This part closes the whole front of a wall-hung 48 V battery box. People brush past it in hallways, and a fitter takes it off to change the fuse.

Measure u and v from the middle of the front, y backward. The case is 491 x 800 with R25 corners, and its side sheets start at y 20.5. Inside them stand fixing lips, from y 2 back, with outer faces at u ±244 and v ±398.5. They have M4 threads at y 10: at v 0, ±175 and ±350 on the sides, and at u 0 and ±175 above and below. A display pane of 73 x 44 sits in the middle, a 22 mm push button 47 below it, and a film of 170 diameter surrounds both. With fittings it may weigh 4.5 kg, which at 23.5 g in transport makes 65 N a screw. Plan for 3,000 a year.

A tray with a 20 mm rim covers the front and puts all sixteen screws on the edges, so the face stays smooth for the film. It is 491.4 x 800.4, in 1.2 mm DC01, about 1 kg lighter than 1.5 mm.

The rim passes the lips with 0.5 of clearance, so it slides on. Screws pulled across that gap would bend it. Each seat is therefore dimpled 0.5 inward until it bears on the lip, then countersunk, which keeps the heads flush where people brush past.

A turret press punches the openings and forms the dimples without a large die. The straight edges are folded to an outer radius of 2.4. A press brake can't fold a curved edge, so the side flanges run on round the R25 corners, are rolled to shape and welded.

The 74 x 45 opening gives the pane 0.5 of play all round, and a 22.4 hole takes the button. Powder coat finishes it.

The model, in CadQuery:

```python
"""Front cover. About the middle of its outer face. The side flanges run on round the corners, where they are welded."""

import math
import cadquery as cq

WIDTH = 491
HEIGHT = 800
CORNER = 25
COVER_T = 1.2
SHEET = 1.5
RIM = 20
SEAM = 0.3
ARC_X, ARC_Z = WIDTH / 2 - CORNER, HEIGHT / 2 - CORNER
SCREW_PITCH, SCREW_Y, SCREW_HEAD, SCREW_HOLE = 175, 10, 7.5, 5  # countersunk M4 round the rim
SIDE_SCREWS, END_SCREWS = 5, 3
COVER_PROUD = 0.2  # over the shell on each side, so that its rim passes the lips by 0.5
DIMPLE_H = SHEET + COVER_PROUD - COVER_T  # each screw's seat is dimpled inward across that gap, and bears on the lip
COVER_INSET, COVER_RELIEF = COVER_T + 0.2, 2.5 * COVER_T  # from its outer faces: the edges of a corner's seam, and the ends of a bend's relief
CORNER_EASE = (0.7, 8)  # the rim's edge falls back where it leaves the bend, for the notching punch; the corner's weld fills it
OPENING_W = 74
OPENING_H = 45
OPENING_R = 2
BUTTON_DROP = 47
BUTTON_HOLE = 22.4


def rounded(width, height, radius, y0, y1):
    """A block with rounded corners, from y0 to y1."""
    return (
        cq.Workplane("XZ", origin=(0, y0, 0))
        .rect(width, height)
        .extrude(y0 - y1)
        .edges("|Y")
        .fillet(radius)
    )


def folded(plane, t, edge, leg, half_length):
    """A folded sheet with its outer corner at edge, and t as the bend's inner radius."""
    centre = edge - 2 * t
    s = math.sqrt(0.5)
    return (
        cq.Workplane(plane)
        .moveTo(edge - leg, 0)
        .lineTo(centre, 0)
        .threePointArc((centre + 2 * t * s, 2 * t - 2 * t * s), (edge, 2 * t))
        .lineTo(edge, leg)
        .lineTo(edge - t, leg)
        .lineTo(edge - t, 2 * t)
        .threePointArc((centre + t * s, 2 * t - t * s), (centre, t))
        .lineTo(edge - leg, t)
        .close()
        .extrude(half_length, both=True)
    )


def row(count):
    return [(k - (count - 1) / 2) * SCREW_PITCH for k in range(count)]


t, u, v, corner = COVER_T, WIDTH / 2 + COVER_PROUD, HEIGHT / 2 + COVER_PROUD, CORNER + COVER_PROUD
inset, relief = COVER_INSET, COVER_RELIEF

COVER_SEATS = [
    cq.Location((hand * u, SCREW_Y, z), (0, hand * 90, 0)) for hand in (-1, 1) for z in row(SIDE_SCREWS)
] + [
    cq.Location((x, SCREW_Y, hand * v), (0, turn, 0)) for hand, turn in ((-1, 180), (1, 0)) for x in row(END_SCREWS)
]

plate = rounded(2 * (u - inset), 2 * (v - inset), corner - inset, 0, t)
seams = (
    cq.Workplane("XZ")
    .pushPoints([(-ARC_X + SEAM / 2, 0), (ARC_X - SEAM / 2, 0)])
    .rect(SEAM, 2 * v + 2)
    .extrude(-RIM - 1)
)
rim = (
    rounded(2 * u, 2 * v, corner, inset, RIM)
    .cut(rounded(2 * (u - t), 2 * (v - t), corner - t, 0, RIM + 1))
    .cut(seams)
)
cover = plate.union(rim)

# The four bends, each between two reliefs
side_reliefs = cq.Workplane("XZ").pushPoints([(-u, 0), (u, 0)]).rect(2 * relief, 2 * ARC_Z).extrude(-relief)
end_reliefs = cq.Workplane("XZ").pushPoints([(0, -v), (0, v)]).rect(2 * ARC_X, 2 * relief).extrude(-relief)
side = folded("XY", t, u, relief, ARC_Z - SHEET)
end = folded("ZY", t, v, relief, ARC_X - SHEET)
cover = (
    cover.cut(side_reliefs)
    .cut(end_reliefs)
    .union(side)
    .union(side.mirror("YZ"))
    .union(end)
    .union(end.mirror("XY"))
)
ease = (
    cq.Workplane("YZ")
    .polyline([(inset, ARC_Z), (inset + CORNER_EASE[0], ARC_Z), (inset, ARC_Z + CORNER_EASE[1])])
    .close()
    .extrude(WIDTH, both=True)
)
cover = cover.cut(ease).cut(ease.mirror("XY"))

# The screws' seats: dimpled, then countersunk
head, hole = SCREW_HEAD / 2, SCREW_HOLE / 2
dimple = (
    cq.Workplane("XZ")
    .polyline([(0, -t - DIMPLE_H), (head, -t - DIMPLE_H), (head + DIMPLE_H, -t), (0, -t)])
    .close()
    .revolve(360, (0, 0), (0, 1))
    .val()
)
sink = (
    cq.Workplane("XZ")
    .polyline([
        (0, 0),
        (head + DIMPLE_H, 0),
        (head, -DIMPLE_H),
        (head - DIMPLE_H, -DIMPLE_H),
        (hole, hole - head),
        (hole, -2 * t),
        (0, -2 * t),
    ])
    .close()
    .revolve(360, (0, 0), (0, 1))
    .val()
)
for seat in COVER_SEATS:
    cover = cover.union(cq.Workplane(obj=dimple.moved(seat))).cut(cq.Workplane(obj=sink.moved(seat)))

opening = rounded(OPENING_W, OPENING_H, OPENING_R, 0, t)
button = cq.Workplane("XZ").center(0, -BUTTON_DROP).circle(BUTTON_HOLE / 2).extrude(-t)
cover = cover.cut(opening).cut(button)

result = cover
```
